- Closes a stator slot after winding, so that no wire gets out into the air gap or touches the tooth tips.
- The slot is 180 mm long and open toward the bore through a 2.6 mouth. The tooth tips behind the mouth lie at radius 49.6 from the shaft axis.
- An insulating liner covers the slot's sides from radius 49.7 outward and stands 3 beyond each end. Between its walls the slot is 6.0 wide at radius 49.6 and 7.3 at 54.5.
- Loose 1 mm wires fill the rest and press toward the mouth.
- Goes in endwise over the finished coil.
- 750 V DC to the steel; up to 130 °C; soaked in resin later.
- Needed: 96,000 a year.

A flat strip would close the mouth but leave a short surface path from wire to steel at each edge. I use a U instead.

- Its web lies on the tooth tips and its legs run outward inside the liner to radius 54.5. That laps the liner by 4.8, and along the slot the path between wire and tooth becomes at least that long. Round the slot's ends it is shorter, a little over the 3 by which wedge and liner stand out; under the resin that is still enough for 750 V.
- The legs spread with the slot, so the U cannot tip or drop through the mouth.
- A laminate of PET film between aramid papers, 0.5 thick, is stiff enough to push in endwise over 186 mm. It takes little room from the copper. It is class F, good for 155 °C, above the 130 °C asked for.
- The outer corners have a 1 mm radius, the inner ones 0.5, as a bent strip gives.
- The length of 186 matches the liner, 3 beyond the steel at each end.
- The section is constant, so preformed strip is simply sawn to length.

The model, in OpenSCAD:

```openscad
// Slot wedge.

$fn = 96;

STACK_L = 180;
STATOR_BORE = 96;
SLOTS = 24;
TOOTH_W = 6.5;
SLOT_TOP = 49.6;
SLOT_BOTTOM = 74.5;
LINER_T = 0.25;
LINER_CUFF = 3;
WEDGE_T = 0.5;  // a U that closes the slot inside the liner
WEDGE_BEND_R = 0.5;
WEDGE_END = 54.5;  // its legs lap the liner by 4.8

SLOT_LEAN = 180 / SLOTS;

function slot_half_width(radius, inset = 0) =
    radius * tan(SLOT_LEAN) - (TOOTH_W / 2 + inset) / cos(SLOT_LEAN);

// The slot's straight flanks along x from the radius top outward, drawn in by inset.
module slot_body(top, inset = 0) {
    bottom = SLOT_BOTTOM - inset;
    polygon([
        [top, -slot_half_width(top, inset)],
        [bottom, -slot_half_width(bottom, inset)],
        [bottom, slot_half_width(bottom, inset)],
        [top, slot_half_width(top, inset)]
    ]);
}

// The slot with its corners rounded: outside the wedge (inset 0), or inside it (inset WEDGE_T).
module slot_lining(inset) {
    r = WEDGE_BEND_R + WEDGE_T - inset;
    offset(r = r)
        offset(delta = -r)
            slot_body(SLOT_TOP + inset, LINER_T + inset);
}

module slot_wedge_section() {
    intersection() {
        difference() {
            slot_lining(0);
            slot_lining(WEDGE_T);
        }
        translate([0, -STATOR_BORE / 2])
            square([WEDGE_END, STATOR_BORE]);
    }
}

linear_extrude(height = STACK_L + 2 * LINER_CUFF)
    slot_wedge_section();
```
